A belt runs along the flank of a robot's wrist and needs a lid that keeps welding spatter and dust out. From the tilt axis, with x forward and z up, the flat flank reaches from a round boss of 43 mm radius back to x = -293, between about z = 7 and 75 at its rear. It has M3 threads, 8 mm deep, at (-280, 11), (-125, 2), (3, -39), (16, 36), (-112, 59) and (-274, 71), and a 1 mm rubber gasket that is squeezed to 0.85. The pulleys turn at (0, 0) and (-251, 45), are up to 22.4 mm across and stand 11 mm out of the flank; the second can slide 2.5 mm forward and 1 mm back. The lid may stand out 20 mm at most and gets knocked against work; 300 a year.

Knocks and spatter rule out a plastic shell, and the shape is too deep for a flat plate. I cast it in A356 in sand, mill the joint face and paint it.

The cover is 14.5 mm deep, or 15.35 mm out with its gasket. Its roof is 3.3 mm thick as cast. Over each pulley a 38 mm round is milled 0.5 mm deeper, which leaves 2.8 mm of metal and 1.5 mm of air above the pulley's end. The round is wide enough for the motor's slide.

A rim about 8 mm wide presses the gasket. Above a 5 mm upright lip the sides slope inward to a rounded top edge, so the wrist glances off the work. The six screws pass through bosses inside the room, 12 mm across at the joint. Their heads are sunk to a seat 4.5 mm above the joint, well below the roof, and M3 × 12 screws then reach 6.65 mm into the body. The screws lie only about 4 mm from the edge, so their 6 mm counterbores break out through the sloping sides: there the heads are open to spatter and stand up to 1.4 mm out of the slope. A dab of silicone in each socket keeps it free for the key.

CAD program (CadQuery, mm):

```python
"""Near wrist cover. The origin is where the tilt axis meets the joint face; x is forward, y is up and z points out of the flank."""

import math
import cadquery as cq

Z = cq.Vector(0, 0, 1)


def polar(radius, angle, centre=(0, 0)):
    return centre[0] + radius * math.cos(math.radians(angle)), centre[1] + radius * math.sin(math.radians(angle))


def bow(radius, start, end, centre=(0, 0), count=2):
    """Rounded corners that together make one arc from the angle start to the angle end."""
    step = (end - start) / count
    return [(*polar(radius / math.cos(math.radians(step / 2)), start + step * (k + 0.5), centre), radius) for k in range(count)]


def tangent(radius, angle, length, centre=(0, 0)):
    """The point that lies length along the tangent of a circle, counter-clockwise."""
    return polar(length, angle + 90, polar(radius, angle, centre))


CLEARANCE = {3: 3.4}  # ISO 273
COUNTERBORE = {3: 6}
DRAFT = math.tan(math.radians(1.1))
J5_BOSS_R = 43
WRIST_OUTLINE = [(-293, 7, 8), (-183, 10, 60), (*tangent(J5_BOSS_R, -140, -9), 12), *bow(J5_BOSS_R, -140, 110, count=3),
                 (*tangent(J5_BOSS_R, 110, 8), 14), (-162, 77, 150), (-277, 75, 8), (-293, 57, 8)]
J5_MOTOR_X = -251
WRIST_MOTOR_Z = 45
COVER_SPOTS = [(-280, 11), (-125, 2), polar(J5_BOSS_R - 4, -86), polar(J5_BOSS_R - 4, 66), (-112, 59), (-274, 71)]
COVER_DEPTH, COVER_LIP, COVER_RIM, COVER_WALL, COVER_SEAT, COVER_STOCK, COVER_ROUND = 14.5, 5, 8, 3.3, 4.5, 1.5, 2.5
COVER_BOSS_R, COVER_RELIEF = 6, (38, 0.5)  # inside a cover: the bosses round its screws; diameter and depth of the milled rooms over its pulleys


def grown(corners, by):
    """The corners (u, v, radius) of a counter-clockwise outline that lies by further out."""
    points = [cq.Vector(u, v) for u, v, _ in corners]
    moved = []
    for k, (_, _, radius) in enumerate(corners):
        a, b = (points[k] - points[k - 1]).normalized(), (points[(k + 1) % len(points)] - points[k]).normalized()
        point = points[k] + (a + b).cross(Z) * (by / (1 + a.dot(b)))
        moved.append((point.x, point.y, max(radius + by * math.copysign(1, a.cross(b).z), min(radius, 0.5))))
    return moved


def outline(corners, z, grow=0):
    """A closed wire at height z through corners (u, v, radius)."""
    corners, runs = grown(corners, grow), []
    points = [cq.Vector(u, v) for u, v, _ in corners]
    for k, (point, (_, _, radius)) in enumerate(zip(points, corners)):
        a, b = (points[k - 1] - point).normalized(), (points[(k + 1) % len(points)] - point).normalized()
        half = a.getAngle(b) / 2
        reach = radius / math.tan(half)
        runs.append((point + a * reach, point + (a + b).normalized() * (radius / math.sin(half) - radius), point + b * reach))
    last = runs[-1][-1]
    path = cq.Workplane("XY", origin=(0, 0, z)).moveTo(last.x, last.y)
    for start, middle, end in runs:
        if (start - last).Length > 1e-5:
            path = path.lineTo(start.x, start.y)
        path = path.threePointArc(middle, end)
        last = end
    return path.close().val()


def lofted(*stations):
    """A solid between wrist outlines, each given as (z, grow)."""
    return cq.Workplane(obj=cq.Solid.makeLoft([outline(WRIST_OUTLINE, z, grow) for z, grow in stations], True))


def wrist_cover_body():
    """z = 0 is the joint face."""
    body = lofted((0, 0.1), (COVER_LIP, -0.1)).union(lofted((COVER_LIP, -1.5), (COVER_DEPTH, -5)))
    return body.faces(">Z").edges().fillet(COVER_ROUND)


def wrist_cover_room():
    top, grow = COVER_DEPTH - COVER_WALL, -COVER_RIM - 0.3
    room = lofted((-COVER_STOCK, grow + DRAFT * (top + COVER_STOCK)), (top, grow))
    for u, v in COVER_SPOTS:
        boss = cq.Solid.makeCone(COVER_BOSS_R, COVER_BOSS_R + DRAFT * COVER_DEPTH, COVER_DEPTH + COVER_STOCK, cq.Vector(u, v, -COVER_STOCK))
        room = room.cut(cq.Workplane(obj=boss))
    return room


pulley_rooms = (
    cq.Workplane("XY", origin=(0, 0, COVER_LIP))
    .pushPoints([(0, 0), (J5_MOTOR_X, WRIST_MOTOR_Z)])
    .circle(COVER_RELIEF[0] / 2)
    .extrude(COVER_DEPTH - COVER_WALL + COVER_RELIEF[1] - COVER_LIP)
)

cover = wrist_cover_body().cut(wrist_cover_room()).cut(pulley_rooms)
cover = (
    cover.copyWorkplane(cq.Workplane("XY", origin=(0, 0, COVER_DEPTH)))
    .pushPoints(COVER_SPOTS)
    .cboreHole(CLEARANCE[3], COUNTERBORE[3], COVER_DEPTH - COVER_SEAT)
)

result = cover
```
